We need the piece that ties a motor's outer ring of magnets to its shaft, 2,000 a year. Zero is the rear face of the front shaft bearing; minus is forward.

The shaft is 7.008 mm, hollow and hard. Bearings (7 × 13 × 4, inner rings 8.8 mm outside) end at 0 and start again at 5.0; the hub spaces their inner rings. The front one sits in a fixed boss of 15.4 mm that stands on a wall at −3.8 and ends at 0. A steel ring, 46 mm inside and 48.4 outside, starts at −2.8 and is bonded to the hub. In it go 28 magnets, each 11.5 degrees wide and 1.2 thick, from −0.2 back, and they must be evenly spaced without a jig. The stator is 43 mm across and starts at −0.3; its coil ends reach forward to −1.9 between 29 and 41 mm. Its own hub has a 22.4 mm bore.

Torque reaches 1.4 Nm at the current limit, at up to 5,400 rpm and 90 °C. Inertia should stay low.

Low inertia asks for aluminium, and a press fit on a thin boss asks for a strong one: 7075-T6. Shaft bore and ring seat are machined in one chucking, since they set how true the magnets run.

The web has to pass in front of the coils while the shaft seat lies behind the fixed boss. So the middle is a cup, 16.2 mm inside, that clears the boss by 0.4. The web is 0.9 thick, stays 0.7 off the coil ends and has six 10 mm windows to save weight.

The bore is reamed to 6.96 and is 5 mm long. I estimate 1.9 Nm of grip at the loosest fit and 90 °C, against 1.4; that is to be tested. Short noses of 8.8 mm touch only the bearings' inner rings.

The rim centres the steel ring. Its end carries 28 notches, 0.8 deep, and the teeth between them space the magnets.

CAD program (build123d, mm):

```python
"""Rotor hub. Its z = 0 is its own front face, at -3.5 from the brief's zero, and z runs rearward.
Names that end in _Z count from the actuator's fixed mounting face instead; there the brief's zero is 34.2."""

import math
from build123d import *

PRESS = 0.02  # step for fits: the bore is two of these under 7 mm, the ring's seat one and a half under the ring
EDGE, LEAD = 0.2, 0.3  # broken edge, lead-in chamfer
MAIN_W = 5
MAIN_Z = 3.5
CLAMP_T = 2.3
CLAMP_Z = MAIN_Z + MAIN_W
CLAMP_END_Z = CLAMP_Z + CLAMP_T
GEARS_Z = CLAMP_END_Z + 0.2
WASHER_T = 0.2
END_PLAY, SUN_PLAY = 0.1, 0.2  # end plays in the gearbox ahead of the motor; here they only set the stations
SIDE = WASHER_T + END_PLAY
GAP = 0.3  # between pieces that turn past each other
OUT_PLANET_W = 8.5
OUT_PLANET_Z = GEARS_Z + SIDE
CAGE_PLATE_Z, CAGE_PLATE_T = OUT_PLANET_Z + OUT_PLANET_W + SIDE, 2
CAGE_END_Z = CAGE_PLATE_Z + CAGE_PLATE_T
SPIDER_Z = CAGE_END_Z + GAP
SPIDER_T = 2.5
SPIDER_END_Z = SPIDER_Z + SPIDER_T
IN_PLANET_W = 3.6
PIN_COLLAR_Z = SPIDER_END_Z + WASHER_T
IN_PLANET_Z = PIN_COLLAR_Z + SUN_PLAY
RING_END_Z = IN_PLANET_Z + IN_PLANET_W + SUN_PLAY
PARTITION_Z, PARTITION_T = RING_END_Z + GAP, 1
LIP_T = 0.8
BALL_ID = 7
BALL_W = 4
BALL_SHOULDER_D = 8.8
FRONT_BALL_Z, REAR_BALL_Z = PARTITION_Z + LIP_T, 39.2
STATOR_D = 43
STACK_END_Z = 44
SHEET_T = 0.35
VARNISH = 0.01
SHEETS = 28
STACK_L = SHEETS * (SHEET_T + VARNISH) - VARNISH  # stacked to this length within half a sheet; the coil ends stand 0.7 off the rotor's web
STACK_Z = STACK_END_Z - STACK_L
POLES = 28
AIR_GAP = 0.3
MAGNET_T = 1.2
MAGNET_L = 10
MAGNET_ARC = 11.5
MAGNET_Z = STACK_Z + (STACK_L - MAGNET_L) / 2
ROTOR_D, YOKE_ID = 48.4, STATOR_D + 2 * (AIR_GAP + MAGNET_T)
HUB_Z, HUB_WEB, HUB_LIP = PARTITION_Z + PARTITION_T + GAP, 0.9, 0.7
HUB_RIM_ID, HUB_CUP_ID, HUB_CUP_OD, HUB_BOSS_D, HUB_NOSE = 43.6, 16.2, 18.2, 11, 0.4
HUB_BORE_D = BALL_ID - 2 * PRESS  # reamed; by estimate the press fit holds the motor's peak torque at its loosest and hot, which is to be tested
COMB_H, COMB_PLAY = 0.8, 0.15  # the teeth on the hub's rim that space the magnets, and a magnet's play between them in degrees
HUB_WINDOWS, HUB_WINDOW_D, HUB_WINDOW_PCD = 6, 10, 31


def polar(r, angle):
    return r * math.cos(math.radians(angle)), r * math.sin(math.radians(angle))


def circle_of(pcd, count, angle=0):
    return [polar(pcd / 2, angle + k * 360 / count) for k in range(count)]


def contour(origin, *steps):
    """A turned contour as (radius, z) from the piece's front face, the station origin.
    A step is (diameter, from station, to station, chamfer at its front, chamfer at its rear); a bore's chamfers are negative."""
    points = []
    for d, start, end, front, rear in steps:
        a, b = start - origin, end - origin
        points += [(d / 2 - front, a), (d / 2, a + abs(front))] if front else [(d / 2, a)]
        points += [(d / 2, b - abs(rear)), (d / 2 - rear, b)] if rear else [(d / 2, b)]
    return [(round(r, 4), round(z, 4)) for r, z in points]


def section(outside, inside=None):
    """The half section between two contours, ready to revolve."""
    inside = inside or [(0, outside[0][1]), (0, outside[-1][1])]
    return Face(Wire.make_polygon([(r, 0, z) for r, z in outside + inside[::-1]]))


def ring_section(outer_d, inner_d, start, end):
    return section(contour(0, (outer_d, start, end, 0, 0)), contour(0, (inner_d, start, end, 0, 0)))


WINDOW_AT = circle_of(HUB_WINDOW_PCD, HUB_WINDOWS)
BOSS_END_Z = FRONT_BALL_Z + BALL_W
YOKE_Z = HUB_Z + HUB_LIP
HUB_FLOOR_Z, COMB_Z = BOSS_END_Z + HUB_NOSE, MAGNET_Z + COMB_H
HUB_OUT = contour(HUB_Z, (ROTOR_D, HUB_Z, YOKE_Z, EDGE, 0), (YOKE_ID - 1.5 * PRESS, YOKE_Z, COMB_Z, 0, LEAD), (HUB_CUP_OD, COMB_Z, HUB_FLOOR_Z + HUB_WEB, 0, LEAD),
                  (HUB_BOSS_D, HUB_FLOOR_Z + HUB_WEB, REAR_BALL_Z - HUB_NOSE, 0, EDGE), (BALL_SHOULDER_D, REAR_BALL_Z - HUB_NOSE, REAR_BALL_Z, 0, 0))
HUB_IN = contour(HUB_Z, (HUB_CUP_ID, HUB_Z, BOSS_END_Z, -EDGE, 0), (HUB_BORE_D, BOSS_END_Z, REAR_BALL_Z, -LEAD, 0))


def magnet_notch():
    """The corners of one magnet's place on the hub's rim, from +x on."""
    first, last, near, far = -COMB_PLAY / 2, MAGNET_ARC + COMB_PLAY / 2, HUB_RIM_ID / 2 - 3, ROTOR_D / 2 + 1
    return [polar(far, last), polar(near, last), polar(near, first), polar(far, first)]


with BuildPart() as hub:
    revolve(section(HUB_OUT, HUB_IN), Axis.Z)
    # room for the coil ends, and a relief that leaves a nose for the bearing's inner ring
    revolve(ring_section(HUB_RIM_ID, HUB_CUP_OD, HUB_WEB, COMB_Z - HUB_Z), Axis.Z, mode=Mode.SUBTRACT)
    revolve(ring_section(HUB_CUP_ID, BALL_SHOULDER_D, BOSS_END_Z - HUB_Z, HUB_FLOOR_Z - HUB_Z), Axis.Z, mode=Mode.SUBTRACT)
    with Locations(*WINDOW_AT):
        Hole(HUB_WINDOW_D / 2)
    with BuildSketch(Plane.XY.offset(MAGNET_Z - HUB_Z)):
        with PolarLocations(0, POLES):
            Polygon(*magnet_notch(), align=None)
    extrude(amount=COMB_H, mode=Mode.SUBTRACT)

result = hub.part
```
